When a robot's turret overruns its swing, a block under it pushes this lever over onto a steel cup that folds and absorbs the blow. The lever swings on a 20 mm shoulder with 40.5 mm free between washer and head. Measured from that pivot, the block's lower edge passes 180 mm above, the turret's underside is 242 mm above, and a 42 mm cup on each side meets the lever's flank 182 mm out. The lever leans 22° when it touches a whole cup and 40° when the cup is spent, under 125 kN throughout. It must swing freely to either side, among dust and coolant mist. Yearly need: 1,000.

I want the lever squeezed, not bent. At 22° the block's edge meets its flank 186 mm from the pivot, almost opposite the cup at 182, so the 125 kN passes nearly straight through. By 40° the contact has climbed to 218 mm, so the lever reaches 236 mm from the pivot to keep the block off its rounded tip, still 6 mm below the turret.

The section is 40 × 40 mm: the thickness leaves 0.5 mm of float on the shoulder and nearly covers the cup. At the end of the stroke, bending reaches 104 kN × 36 mm / 10,700 mm³ = 350 MPa, above the 305 MPa yield point of normalised C45 this thick, so the lever may bend slightly and is checked whenever a cup is renewed.

It is plasma-cut from 45 mm plate, with a rounded foot about the pivot. Both faces are then milled to leave 40 mm, because plate rolled as 40 mm can be over 1 mm thicker and would jam in the 40.5 mm between washer and head. The hole is reamed to 20.02 mm, and the flanks stay as cut.

CAD program (CadQuery, mm):

```python
"""Stop lever."""

import cadquery as cq

LEVER_PIVOT = (20, 60, 16, 22)
LEVER_L = 236
LEVER_W = 40
LEVER_T = 40

result = (
    cq.Workplane("XY", origin=(0, -LEVER_W / 2, 0))
    .box(LEVER_W, LEVER_L + LEVER_W / 2, LEVER_T, centered=(True, False, False))
    .edges("|Z and <Y")
    .fillet(LEVER_W / 2 - 0.5)
    .edges("|Z and >Y")
    .fillet(10)
    .faces(">Z")
    .workplane(origin=(0, 0, 0))
    .hole(LEVER_PIVOT[0] + 0.02)
)
```
